This lid closes a pressure pot that holds a silicone cartridge, and carries the pot's fittings.

Datum: pot axis, on the rim; x toward the closing bolt.

- Rim 119 to 127 mm in diameter. Flat gasket 113 x 133 x 3 mm, to be squeezed about 20%.
- Cartridge spout mouth at z -4. Its gasket, 38 mm in diameter and 15 thick, to be squeezed 3 mm.
- Hinge bar at x -79: 12 mm thick, top at z 2, M8 thread.
- M10 swing bolt at x 79, with a round nut 16 mm in diameter. It must not swing out under load.
- Outlet valve M16 x 1.5 on the axis, thread 12 mm long.
- Hose guard: M4 at x ±17, y ±48.5; it stands over x ±24.5.
- Vent cock and relief valve, M10 x 1, open to the air round the cartridge.
- 7 bar: 8.9 kN of lift.
- 300 a year.

The lid is held at two points only, 158 mm apart, so it works as a beam. I mill it from 20 mm of 6061-T6 and powder coat it, with seal groove, hinge slot and threads masked. Across the middle the moment is 4.4 kN x (79 - 27) mm = 230 N m. With the spout recess, outlet hole and seal groove taken out, that section sees about 32 MPa.

The disc is 150 mm across, with an ear at each side for hinge and bolt. The bolt drops into an open slot 10.6 mm wide. Its nut stands in a recess 2 mm deep, so it must be slackened before the bolt can leave.

The gasket's groove is 2.4 mm deep, so 3 mm of rubber is squeezed by 20% when the lid's underside is level with the rim. The groove is wider than the rim, so no metal stops the lid there: at the bolt's side the nut sets the squeeze. Once the rubber touches the rim all round, 0.6 mm x 158 / 140 = 0.7 mm is left to go at the bolt, a little under half a turn at 1.5 mm pitch. Tightening further only crushes the seal. The spout's recess is 8 mm deep: with the 4 mm down to the spout, 12 mm remain for a 15 mm gasket. Above it 12 mm of metal take the outlet's thread.

Vent and relief valve sit between the two seals, clear of the hose guard. A 2 mm slot below keeps the hinge bar square. It is only 0.1 mm wider than the bar, so both stay free of paint there.

The model, in build123d:

```python
"""Lid."""

import math
from build123d import *

CLEAR = {3: 3.4, 4: 4.5, 5: 5.5, 6: 6.6, 8: 9, 10: 11}  # clearance holes, ISO 273
SINK = {3: 6.5, 4: 8, 5: 9.5, 8: 14}  # counterbores for ISO 4762 heads
LEAD_IN = 0.5
LID_D, LID_T, EAR_X, EAR_W = 150, 20, 94, 28
SEAL_D = (113, 133)
SEAL_DEEP = 2.4
GASKET_D = 38
GASKET_SEAT = 8
PIVOT_X = 79
PIVOT_D = 10
LEAF_HALF = 9
LEAF_T, LEAF_SEAT = 12, 2  # the leaf stands in a slot under the lid
NUT_D = 16
NUT_SEAT = 2
AIR_VALVE_AT = (-46, -5)
RELIEF_AT = (33, 22)
BOW_FOOT = 37
BOW_SCREWS = [(x, s * (BOW_FOOT + 11.5)) for x in (-17, 17) for s in (-1, 1)]
Z = Vector(0, 0, 1)
UP = (Align.CENTER, Align.CENTER, Align.MIN)
CUT = Mode.SUBTRACT


def around(middle, size):
    return middle - size / 2, middle + size / 2


def level(spots, z):
    return [(x, y, z) for x, y in spots]


def drill(d, mouths, way, depth):
    with Locations(*[Plane(mouth, z_dir=way) for mouth in mouths]):
        Cylinder(d / 2, depth, align=UP, mode=CUT)


def bore(d, mouths, way, depth):
    """A reamed or bored hole with its lead-in."""
    drill(d, mouths, way, depth)
    with Locations(*[Plane(mouth, z_dir=way) for mouth in mouths]):
        Cone(d / 2 + LEAD_IN, d / 2, LEAD_IN, align=UP, mode=CUT)


def counterbore(thread, mouths, way, depth, sink):
    drill(CLEAR[thread], mouths, way, depth)
    drill(SINK[thread], mouths, way, sink)


def rounded(xs, ys, zs, radius, mode=Mode.ADD, plane=Plane.XY):
    """A pad or pocket with round corners; xs and ys lie in the plane, zs along its normal."""
    with BuildSketch(plane.offset(min(zs))) as outline:
        with Locations((sum(xs) / 2, sum(ys) / 2)):
            RectangleRounded(abs(xs[1] - xs[0]), abs(ys[1] - ys[0]), radius)
    extrude(outline.sketch, amount=abs(zs[1] - zs[0]), dir=plane.z_dir, mode=mode)


with BuildPart() as lid:
    with BuildSketch() as outline:
        Circle(LID_D / 2)
        RectangleRounded(2 * EAR_X, EAR_W, 3)
        fillet([v for v in outline.vertices() if abs(math.hypot(v.X, v.Y) - LID_D / 2) < 0.01 and abs(v.Y) > 1], 6)
        with Locations((PIVOT_X + 15, 0)):
            SlotCenterToCenter(30, PIVOT_D + 0.6, mode=CUT)  # the swing bolt drops in here
    extrude(amount=LID_T)
    with BuildSketch():  # the seal's groove
        Circle(SEAL_D[1] / 2)
        Circle(SEAL_D[0] / 2, mode=CUT)
    extrude(amount=SEAL_DEEP, mode=CUT)
    bore(GASKET_D, [(0, 0, 0)], Z, GASKET_SEAT)  # for the spout's gasket
    rounded((-EAR_X - 5, LEAF_HALF + 1.5 - PIVOT_X), around(0, LEAF_T + 0.1), (0, LEAF_SEAT), 1.4, CUT)
    drill(NUT_D + 1, [(PIVOT_X, 0, LID_T)], -Z, NUT_SEAT)
    drill(16, [(0, 0, LID_T)], -Z, LID_T)
    drill(10, level([AIR_VALVE_AT, RELIEF_AT], LID_T), -Z, LID_T)
    drill(4, level(BOW_SCREWS, LID_T), -Z, 13)
    counterbore(8, [(-PIVOT_X, 0, LID_T)], -Z, LID_T, 8)

result = lid.part
```
